This shell closes a delivery robot's body from below, over the wheels, outdoors in all weather. From a datum on the ground midway between the wheels (x left, y rearward, z up), it lies on a gasketed chassis rim, 258 × 380 mm, at z = 186, under a metal frame held by six M5 bolts at x = ±120, y = −130, −5 and 120; tyres of 178 × 42 mm sit at x = ±180.5, y = ±150; the upper shells start at z = 238.5 on an outline 349 mm wide from y = −271 to 243.5, and side panels dip to z = 209 amidships. A blower plate at z = 208.5 covers the air inlet on the left, held by two 2.9 mm tapping screws at x = 146, y = −62 and 52. The shell must pass 10 m³/h of filtered air in and out, four 10 mm rain tubes at x = ±152, y = −162 and 152, a 25 mm cable grommet at (−80, −142), a 12 mm push button, and two M4 bumper screws 144 mm apart; 250 a year.

The shell is wide, curved and full of openings, so I mould it in PC-ABS with 2.5 mm walls and paint it. The frame stands on its floor and the bolts run through to the chassis, so the plastic is only clamped.

A flat floor would pass 8 mm over the tyres. Arches raise it to z = 213 there, which gives stones and mud 35 mm. The rain tubes end in the arch roofs, and the button hides in one of them.

Air passes ten slots of 18 × 4 mm on each side, outboard of the chassis rim. That is about 700 mm² a side, or 4 m/s. A wall 20 mm high round each row holds the filter and keeps water on the floor away from it. Four more slots near the ends drain that floor beyond the rim.

Everything opens along the mould's pull except the two bumper holes, which are drilled afterwards.

CAD program (build123d, mm):

```python
"""Lower body."""

import functools
import math
from build123d import *

WALL = 2.5  # moulded shells
DRAFT = math.tan(math.radians(1.5))
GAP = 0.5  # seams between shells
CLEAR = {2.2: 2.6, 2.9: 3.4, 3: 3.4, 4: 4.5, 4.2: 4.8, 5: 5.5}  # clearance holes by screw size
PILOT = {2.2: 1.7, 2.9: 2.3, 4.2: 3.3}  # holes for thread-forming screws
DECK_Z = 186
BODY_BOLTS = [(x, y) for x in (-120, 120) for y in (-130, -5, 120)]
BOW = 1000  # radius of the front and the back in plan
HIP_Z, SEAM_Z = 238, 471
HIP_PLAN = (174.5, -271, 243.5, 120, 80)
BOWL_PROFILE = [(19, 185, -65), (9, 192, -42), (4, 203, -15), (1.2, 221, -5), (-0.3, 243, -3)]
ARCH_X, ARCH_Z = 131, 213
PANEL = [(-181, SEAM_Z - GAP, 8), (-225, 232, 26), (-114, 232, 5), (-93, 209, 5), (73, 209, 5), (99, 234, 5), (205, 234, 22), (190, SEAM_Z - GAP, 8)]
BUMPER_W, BUMPER_Z, BUMPER_SEAT, BUMPER_SCREW_X = 184, (201, 238), -258, 72
BUTTON_AT = (146, 182, ARCH_Z)  # concealed in the wheel arch
VENT_X = 128
VENT_Y = -5
VENT_HALF = 51
VENT_TOP = 208.5
VENT_SCREWS = [(146, VENT_Y + s * (VENT_HALF + 6)) for s in (-1, 1)]
TRUNK_AT, TRUNK_HOLE = (-80, -142), 25
DRAINS = [(x, y) for x in (-100, 100) for y in (-222, 208)]  # rain that gets in through the seams above leaves here, beyond the chassis rim
FLOOR_Z = DECK_Z + WALL
TUB_Y = -5
DRAIN_TUBE = (8, 10)
GUTTER_DRAINS = [(sx * 152, TUB_Y + sy * 157) for sx in (-1, 1) for sy in (-1, 1)]


def level(z):
    """A sketch plane seen from above: u is x, v is y."""
    return Plane.XY.offset(z)


def across(y):
    """A sketch plane seen from the front: u is x, v is z."""
    return Plane.XZ.offset(-y)


def side(x):
    """A sketch plane seen from the robot's left: u is y, v is z."""
    return Plane.YZ.offset(x)


def rect(u0, u1, v0, v1, r=0):
    (u0, u1), (v0, v1) = sorted((u0, u1)), sorted((v0, v1))
    return [(u0, v0, r), (u1, v0, r), (u1, v1, r), (u0, v1, r)]


def centred(w, h, r=0, at=(0, 0)):
    return rect(at[0] - w / 2, at[0] + w / 2, at[1] - h / 2, at[1] + h / 2, r)


def outline(corners, grow=0):
    """A face from corners (u, v) or (u, v, radius), moved outward by grow."""
    spots = [Vector(c[0], c[1]) for c in corners]
    if sum(a.cross(b).Z for a, b in zip(spots, spots[1:] + spots[:1])) < 0:
        return outline(corners[::-1], grow)
    turns = []
    for k, spot in enumerate(spots):
        come, go = (spot - spots[k - 1]).normalized(), (spots[(k + 1) % len(spots)] - spot).normalized()
        half = math.atan2(come.cross(go).Z, come.dot(go)) / 2
        spot = spot + (come + go).cross(Vector(0, 0, 1)).normalized() * (grow / math.cos(half))
        r = corners[k][2] if len(corners[k]) > 2 else 0
        r = r and max(r + grow * math.copysign(1, half), 0.3)
        reach = r * abs(math.tan(half))
        turns.append((spot - come * reach, r and spot + (go - come).normalized() * (r / math.cos(half) - r), spot + go * reach))
    edges = []
    for (start, middle, end), after in zip(turns, turns[1:] + turns[:1]):
        if (end - start).length > 1e-6:
            edges.append(Edge.make_three_point_arc(start, middle, end))
        if (after[0] - end).length > 1e-6:
            edges.append(Edge.make_line(end, after[0]))
    return Face(Wire(edges))


def prism(view, corners, start, end, grow=0, taper=0):
    """An outline extruded between two sketch planes; taper narrows it a side for each mm of the way."""
    first = view(start) * outline(corners, grow)
    if not taper:
        return Solid.extrude(first, view(end).origin - view(start).origin)
    last = view(end) * outline(corners, grow - taper * abs(end - start))
    return Solid.make_loft([first.outer_wire(), last.outer_wire()], ruled=True)


def rods(view, spots, d, start, end, taper=0):
    """Round bosses or holes between two sketch planes, d across at the first."""
    way, length = view(end).origin - view(start).origin, abs(end - start)
    planes = [Plane(view(start).from_local_coords(tuple(spot)), z_dir=way) for spot in spots]
    if taper:
        return [Solid.make_cone(d / 2, d / 2 - taper * length, length, plane) for plane in planes]
    return [Solid.make_cylinder(d / 2, length, plane) for plane in planes]


def cut(tools):
    add(tools, mode=Mode.SUBTRACT)


def keep(tool):
    add(tool, mode=Mode.INTERSECT)


def turned(profile):
    """A solid of revolution about z from corners (radius, z)."""
    return Solid.revolve(Plane.XZ * outline(profile), 360, Axis.Z)


def plan(z, half, front, rear, r_front, r_rear, inset=0):
    """The body's outline from above: straight sides, bowed ends, round corners."""
    half, bow, edges, joints = half - inset, BOW - inset, [], []
    for s, end, r in ((1, front + inset, r_front - inset), (-1, rear - inset, r_rear - inset)):
        start = math.asin((half - r) / (bow - r))
        centre = end + s * (r + (bow - r) * (1 - math.cos(start)))
        arc = [(s * (half - r + r * math.sin(t)), centre - s * r * math.cos(t), z) for t in (start, start / 2 + math.pi / 4, math.pi / 2)]
        back = [(-x, y, z) for x, y, _ in arc[::-1]]
        edges.append([Edge.make_three_point_arc(*points) for points in (back, (back[2], (0, end, z), arc[0]), arc)])
        joints.append((back[0], arc[2]))
    return Wire([*edges[0], Edge.make_line(joints[0][1], joints[1][0]), *edges[1], Edge.make_line(joints[1][1], joints[0][0])])


def swept(base, profile, depth):
    """The solid that a profile (inset, height, slope) makes round a plan, taken depth under its skin."""
    return Solid.make_loft([plan(z - depth * math.sin(math.radians(slope)), *base, inset + depth * math.cos(math.radians(slope))) for inset, z, slope in profile])


def between(z0, z1):
    return prism(level, centred(700, 700), z0, z1)


def panel_rooms():
    """What the side panels and their seams take out of the other shells."""
    return [prism(side, PANEL, s * 138, s * 200, GAP) for s in (1, -1)]


def bumper_plane(out):
    """The flat on the lower body that the bumper plate sits on; it leans with the mould's draft."""
    return Plane((0, BUMPER_SEAT, sum(BUMPER_Z) / 2), x_dir=(1, 0, 0), z_dir=(0, -1, -DRAFT)).offset(out)


@functools.cache
def lower_body_form(depth):
    arches = [[(-300, 170), (-82, 170), (-122, ARCH_Z, 8), (-300, ARCH_Z)], [(62, 170), (300, 170), (300, ARCH_Z), (104, ARCH_Z, 8)]]
    guard = [(-226, ARCH_Z + 8), (-184, DECK_Z + 1, 4), (-164, ARCH_Z + 8)]  # the splash wedge above each front wheel, on its inner side
    with BuildPart() as form:
        add(swept(HIP_PLAN, BOWL_PROFILE, depth))
        keep(between(DECK_Z + depth, 300))
        for s in (1, -1):
            wall = prism(across, [(s * (ARCH_X - 1), 160), (s * 220, 160), (s * 220, 240), (s * (ARCH_X + 2), 240)], -310, 310, depth)
            wedge = prism(side, guard, s * (ARCH_X - 10), s * 160, -depth) & prism(across, [(0, 170), (s * 140, 170), (s * 152, 230), (0, 230)], -310, 0, -depth)
            cut([(prism(side, arch, s * 100, s * 210, depth) & wall) - wedge for arch in arches])
        cut(prism(bumper_plane, [(-BUMPER_W / 2 - 3, -45), (BUMPER_W / 2 + 3, -45), (BUMPER_W / 2 - 1, 30), (-BUMPER_W / 2 + 1, 30)], -depth, 30, depth))
    return form.part


def vent_well(s):
    return rect(s * VENT_X, s * 190, VENT_Y - VENT_HALF, VENT_Y + VENT_HALF, 4)


def bar_stock(profile):
    """A turned piece from its (diameter, z) corners."""
    return turned([(0, profile[0][1]), *[(d / 2, z) for d, z in profile], (0, profile[-1][1])])


drilled = True

roof = ARCH_Z + WALL
with BuildPart() as part:
    add(lower_body_form(0))
    cut(lower_body_form(WALL))
    for s in (1, -1):
        wall = prism(level, vent_well(s), DECK_Z, VENT_TOP, 0, DRAFT / 2) - prism(level, vent_well(s), DECK_Z, VENT_TOP, -1.9, -DRAFT / 2)
        add(wall & swept(HIP_PLAN, BOWL_PROFILE, 1))
    add(rods(level, VENT_SCREWS, 5.8, VENT_TOP, FLOOR_Z - 1, -DRAFT / 2) + rods(level, GUTTER_DRAINS, 18, roof + 3, roof - 1, -DRAFT))
    keep(between(DECK_Z - 1, HIP_Z))
    cut(panel_rooms())
    cut(rods(level, VENT_SCREWS, PILOT[2.9] + 0.1, VENT_TOP, FLOOR_Z + 1, DRAFT / 2.5))
    cut([Pos(*spot) * bar_stock([(DRAIN_TUBE[1] + 0.6, ARCH_Z - 1), (DRAIN_TUBE[1] + 0.6, roof), (DRAIN_TUBE[1] + 6, roof + 3)]) for spot in GUTTER_DRAINS])
    cut(rods(level, BODY_BOLTS, CLEAR[5] + 1, DECK_Z - 1, FLOOR_Z + 1) + rods(level, [TRUNK_AT], TRUNK_HOLE, DECK_Z - 1, FLOOR_Z + 1))
    cut([prism(level, centred(18, 4, 1.5, (s * 143, VENT_Y + y)), DECK_Z - 1, FLOOR_Z + 1) for s in (1, -1) for y in range(-45, 46, 10)])  # vents
    cut([prism(level, centred(18, 5, 2, drain), DECK_Z - 1, FLOOR_Z + 1) for drain in DRAINS])
    cut(rods(level, [BUTTON_AT[:2]], 12.2, ARCH_Z - 1, roof + 1))
    if drilled:
        cut(rods(bumper_plane, [(-BUMPER_SCREW_X, 0), (BUMPER_SCREW_X, 0)], CLEAR[4], 1, -WALL - 1))

result = part.part
```
